- Lower half of a two-handed controller for an underwater vehicle. It holds the electronics and forms the underside of both grips.
- Datum: midway between the sticks, y away from the user, z up from the parting plane (mm).
- Upper half: same outline, 172 wide, with four screw posts at (±33, 35.5) and (±54, -46).
- Circuit board: 124 x 60, underside at z -4, screws at (±22, -25) and (±50, 24).
- Battery cell: 80 x 50 x 10, centred at (0, 4.5), below the board.
- Thumbwheels: cases 21.6 x 17 x 7, half below the parting, behind round shoulders at (±55, 53) turned 18° outward.
- Two cable sockets in the far edge, their bodies 10.8 long: at x 0 a round one, 11 across and 9 where it passes the wall; at x 21 a flat one, 12 x 7 and 7.7 x 4 where it passes the wall.
- Separate caps close the grips at y -98, on a face slanted 25°.
- Sun, spray, drops on deck. 3,000 a year.

Sunlight and drops point to ASA. The half is moulded with a 2.4 mm wall in a two-plate mould that opens along z.

It is 26 mm deep. The cell lies on the floor at z -23.6, and its top stays 9.6 mm under the board. Four posts of 5.8 mm carry the board and take thread-forming screws.

The case is closed from below. Four wider posts are hollow, so that the screw heads sink in and the user's hands meet no metal. Each leaves a 2.5 mm floor under the head.

A lip 1.5 mm high overlaps the upper half and sheds spray; it is not a seal. It stops towards the grips, where the walls lean in too far for it. It is also left out across the two shoulders, for about 41 mm each. Spray can enter there through the slots of the wheels, so the circuit board and the cell's own circuit must be lacquered. Ribs of 1.4 mm cradle the thumbwheels and sockets, which are simply trapped when the case shuts. At the round socket the lip has a notch, 9.2 mm wide at the parting and 9.4 at the top. A lip that followed the bore above its axis would narrow the opening from 9.1 to 8.6 mm. That would be an undercut of 0.25 mm a side in the mould, and the socket's 9 mm neck couldn't drop in freely. The grips are left open at their ends for the caps. Inside corners at the roots of posts and ribs are rounded against cracking in a drop.

The part in build123d (millimetres):

```python
"""Controller bottom."""

import math
from functools import cache
from build123d import *

SIDES = (1, -1)  # right, left
DRAFT, SHUT_OFF = 1, 3  # of walls, and of edges where the halves of a mould meet
GAP = 0.3  # seam between mouldings
PILOT_29 = 2.3
CLEAR_3 = 3.4
CORNER_R, ROOT_R = 1, 0.6  # inside corners of mouldings: between walls, and at the roots of ribs
LIP_INSET = 1.35
REBATE_INSET = 1.15
SHELL_FLOOR = 2.5  # under the screw heads
WEB = 1.4
PAD_TOP = 22
PAD_BOTTOM = 26
PAD_WALL = 2.4
PAD_ROUND = 15
PAD_LIP, LAP_END = 1.5, -66  # half lap between the halves; it ends where the grips lean in too far for it
PAD_PLAN = [(0, 57), (32, 57), (60, 54), (78, 38), (85, 2), (86, -40), (81, -80), (75, -104), (69, -124), (52, -136), (36, -124), (31, -104), (28, -82), (24, -63), (13, -54), (0, -53)]
GRIP_ROOT, GRIP_END, GRIP_SLANT, GRIP_TAPER = -52, -98, 25, {1: 0.8, -1: 0.3}
STICKS = [(s * 42, 0) for s in SIDES]
BOOT_R = 20
KEYS = [(0, -8), (-8.5, -24), (8.5, -24)]
PANEL = [(48, -25.5), (44, 26, -26.2), (-44, 26, -320), (-48, -25.5, -26.2), (0, -34, -140)]  # seam round sticks and keys
PAD_SCREWS = [(s * x, y) for x, y in ((33, 35.5), (54, -46)) for s in SIDES]
PAD_BOARD_Z = -4
PAD_BOARD_SCREWS = [(s * x, y) for x, y in ((22, -25), (50, 24)) for s in SIDES]
SHOULDER_AT = (55, 53)
SHOULDER_TURN = 18
SHOULDER_D = 36
SHOULDER_LEAN = 2
WHEEL_CASE, WHEEL_Y = (21.6, 17, 7), -7.1  # behind the shoulder's face
USB_X, SOCKET_Z = 21, (-14, -3.2)  # the sockets' bodies lie between the wall and a rib
STALK_FOOT_HOLES = (8, 17)


def sin(a):
    return math.sin(math.radians(a))


def cos(a):
    return math.cos(math.radians(a))


def tan(a):
    return math.tan(math.radians(a))


def outline(points, plane=Plane.XY):
    """A closed sketch through points; a third number is the radius of the arc that ends there (positive: clockwise)."""
    with BuildSketch(plane, mode=Mode.PRIVATE) as sketch:
        with BuildLine():
            for a, b in zip(points, [*points[1:], points[0]]):
                RadiusArc(a[:2], b[:2], b[2]) if len(b) > 2 else Line(a[:2], b)
        make_face()
    return sketch.sketch


def turned(profile):
    """A profile of (radius, z), revolved about Z."""
    with BuildPart(mode=Mode.PRIVATE) as body:
        revolve(outline(profile, Plane.XZ), Axis.Z)
    return body.part


def inset_by(points, depth):
    """The corners of a polygon whose sides lie that much further in."""
    corners = [Vector(p) for p in points]
    turn = math.copysign(1, sum(a.cross(b).Z for a, b in zip(corners, corners[1:] + corners[:1])))
    normals = [Vector(0, 0, turn).cross(b - a).normalized() for a, b in zip(corners, corners[1:] + corners[:1])]
    return [tuple(p + (m + n) * (depth / (1 + m.dot(n))))[:2] for p, m, n in zip(corners, normals[-1:] + normals, normals)]


def post(at, tip, root, d, draft=DRAFT):
    """A drafted boss or core pin along Z, d across at its tip."""
    return Solid.make_cone(d / 2, d / 2 + abs(root - tip) * tan(draft), abs(root - tip), Plane((*at, tip), z_dir=(0, 0, root - tip)))


def rod(at, z0, z1, d):
    return Solid.make_cylinder(d / 2, abs(z1 - z0), Plane((*at, min(z0, z1))))


def slab(x0, x1, y0, y1, z0, z1):
    return Solid.make_box(abs(x1 - x0), abs(y1 - y0), abs(z1 - z0), Plane((min(x0, x1), min(y0, y1), min(z0, z1))))


def pad(at, tip, root, w, h, r=0, draft=DRAFT):
    """A drafted rectangular rib, pad or pocket along Z, w x h at its tip."""
    with BuildPart(mode=Mode.PRIVATE) as body:
        for z, grow in ((tip, 0), (root, abs(root - tip) * tan(draft))):
            with BuildSketch(Plane((*at, z))):
                RectangleRounded(w + 2 * grow, h + 2 * grow, r + grow) if r else Rectangle(w + 2 * grow, h + 2 * grow)
        loft(ruled=True)
    return body.part


def inside_corners(body, longer=0):
    """The edges along which two faces meet in a sharp hollow."""
    normals, corners = {}, ShapeList()
    for face in body.faces():
        for edge in face.edges().filter_by(lambda edge: edge.length > longer):
            normal = face.normal_at(edge @ 0.5)
            if normals.setdefault(edge, normal).cross(normal).dot(edge % 0.5) > 0.5:
                corners.append(edge)
    return corners


DOWN = (0, 0, -1)
GRIP_FACE = Plane((0, GRIP_END, 0), x_dir=(1, 0, 0), z_dir=(0, -cos(GRIP_SLANT), sin(GRIP_SLANT)))
JACK = Pos(0, PAD_PLAN[0][1], 0) * Rot(-90, 0, 0)
SHOULDERS = [Pos(s * SHOULDER_AT[0], SHOULDER_AT[1]) * Rot(0, 0, -s * SHOULDER_TURN) for s in SIDES]  # y points out of the face


@cache
def pillow(side, inset=0):
    """The upper or lower half of the controller's body, or the room inside it."""
    plan = PAD_PLAN + [(-x, y) for x, y in PAD_PLAN[-2:0:-1]]
    height, wires = PAD_TOP if side > 0 else PAD_BOTTOM, []
    for angle in (-6 * bool(inset), 20, 40, 58, 76):
        z = (height - inset) * sin(angle) / sin(76)
        p = [Vector(x, y + max(GRIP_ROOT - y, 0) * GRIP_TAPER[side] * (z + inset) / height, side * z)
             for x, y in inset_by(plan, inset + (PAD_ROUND - inset) * (1 - cos(angle)) + z * tan(3))]
        halves = p[:len(PAD_PLAN)], p[len(PAD_PLAN) - 1:] + p[:1]
        wires.append(Wire([Edge.make_spline(half, [Vector(28, 0, 0), Vector(-14, 0, 0)][::s], parameters=list(range(len(half))), scale=False) for s, half in zip(SIDES, halves)]))
    return Solid.make_loft(wires)


def case_plan(inset, z0, z1):
    floor = Face(pillow(1, inset).faces().sort_by(Axis.Z)[0].outer_wire())
    return Solid.extrude(Pos(0, 0, z0 - floor.center().Z) * floor, (0, 0, z1 - z0))


def with_shoulders(side, inset):
    """The body with the two flat, round faces that carry wheels and switches."""
    with BuildPart(mode=Mode.PRIVATE) as body:
        add(pillow(side, inset))
        boss = (Rot(-90, 0, 0) * rod((0, side * 0.5), -14, 2, SHOULDER_D + 1 - 2 * inset)) & slab(-20, 20, -20, 5, -side * bool(inset) * 1.8, side * 20)
        add([shoulder * boss for shoulder in SHOULDERS])
        add([shoulder * Rot(side * SHOULDER_LEAN, 0, 0) * slab(-25, 25, -inset, 10, -25, 25) for shoulder in SHOULDERS], mode=Mode.SUBTRACT)
    return body.part


def case_lap(inset, z0, z1):
    grips = slab(-95, 95, LAP_END + 2 * inset, -150, -3, 3)
    return case_plan(inset, z0, z1) - [grips, *[shoulder * slab(-SHOULDER_D / 2 - 2 * inset, SHOULDER_D / 2 + 2 * inset, -14, 10, -3, 3) for shoulder in SHOULDERS]]


def case_outside(side):
    with BuildPart(mode=Mode.PRIVATE) as case:
        add(with_shoulders(side, 0))
        if side > 0:
            add(GRIP_FACE.location * slab(-95, 95, -20, 40, 0, 50), mode=Mode.SUBTRACT)
            add([Pos(*at, PAD_TOP) * turned([(BOOT_R + 1.6, 0), (BOOT_R + 3.8, 0), (BOOT_R + 3, 1), (BOOT_R + 1.8, 1)]) for at in STICKS])  # rims that centre the boots
            with BuildSketch(Plane.XY.offset(PAD_TOP)):
                panel = outline([(*PANEL[0], PANEL[-1][2]), *PANEL[1:]])
                offset(panel, 0.6)
                add(panel, mode=Mode.SUBTRACT)
            extrude(amount=0.4, dir=DOWN, mode=Mode.SUBTRACT)
            add([*[post(at, 19, 24, 2 * BOOT_R) for at in STICKS], *[post(at, 19, 24, 11.4) for at in KEYS],
                 *[post((0, y), 12, 23, CLEAR_3 - 0.1, 0.55) for y in STALK_FOOT_HOLES]], mode=Mode.SUBTRACT)
        else:
            add(case_lap(LIP_INSET, -0.5, PAD_LIP) - pad((0, PAD_PLAN[0][1]), -1, PAD_LIP + 1, 9.1, 8, draft=SHUT_OFF))  # the round socket's neck drops in through the notch
            add([post(at, -SHELL_FLOOR, -30, 6.2) + rod(at, -4, 3, CLEAR_3) for at in PAD_SCREWS], mode=Mode.SUBTRACT)
    return case.part


def wheel_cradle(side):
    with BuildPart(mode=Mode.PRIVATE) as cradle:
        add([*[pad((0, y), 0, -30, WHEEL_CASE[0] + 5, WEB, 0.5, 0.6) for y in (-8, -16)], pad((-side * 3, -15.25), 0, -30, WEB, 15, 0.5, 0.6)])
        fillet(inside_corners(cradle.part), CORNER_R)
    return cradle.part


def case_inside(side):
    (w, deep, high), (back, front) = WHEEL_CASE, SOCKET_Z
    with BuildPart(mode=Mode.PRIVATE) as room:
        add(with_shoulders(side, PAD_WALL))
        if side > 0:
            add(case_lap(REBATE_INSET, -1, PAD_LIP + GAP))
            add([*[post(at, 0, 24, 5.8) - post(at, 17, -1, PILOT_29 - 0.2, 0.55) for at in PAD_SCREWS], pad((0, sum(STALK_FOOT_HOLES) / 2), 13, 24, 7, 16, 3),
                 *[pad((s * 2.5, 37), 13.5, 24, 1.4, 40) for s in SIDES], *[shoulder * pad((0, -16), 0, 24, 1.4, 7, draft=0.6) for shoulder in SHOULDERS]], mode=Mode.SUBTRACT)
        else:
            add([*[post(at, 0, -30, 9.6) for at in PAD_SCREWS], *[post(at, PAD_BOARD_Z, -30, 5.8) - post(at, -21, 0, PILOT_29 - 0.2, 0.55) for at in PAD_BOARD_SCREWS]], mode=Mode.SUBTRACT)
            fillet(room.edges(Select.NEW), ROOT_R)
            add([shoulder * wheel_cradle(s) for s, shoulder in zip(SIDES, SHOULDERS)], mode=Mode.SUBTRACT)
            fillet(room.edges(Select.NEW), ROOT_R)
            add(GRIP_FACE.location * slab(-95, 95, -40, 5, 0, 50))
        add([pad((USB_X / 2, PAD_PLAN[0][1] + z), 0, side * 30, USB_X + 16, 1.4, draft=0.6) for z in (back - 0.9, back + 5)], mode=Mode.SUBTRACT)  # saddles of the sockets
        if side < 0:
            fillet(room.edges(Select.NEW), ROOT_R)
        add([JACK * turned([(0, back - 4), (3.1, back - 4), (3.1, back - 0.05), (5.55, back - 0.05), (5.55, front - 1), (4.55, front - 1), (4.55, 4), (0, 4)]),
             pad((USB_X, PAD_PLAN[0][1] - 8), side * 2.1, -side * 2, 8, 22, draft=SHUT_OFF), pad((USB_X, PAD_PLAN[0][1] + back + 5), side * 3.55, -side, 12.1, 4)])
        add([shoulder * cut for shoulder in SHOULDERS for cut in (pad((0, WHEEL_Y - 4.6), side * high / 2, -side, w + 0.2, deep - 1), pad((0, 0), side * 2.9, -side * 1.7, 19.4, 8))])
    return room.part


with BuildPart() as case:
    add(case_outside(-1))
    add(case_inside(-1), mode=Mode.SUBTRACT)

result = case.part
```
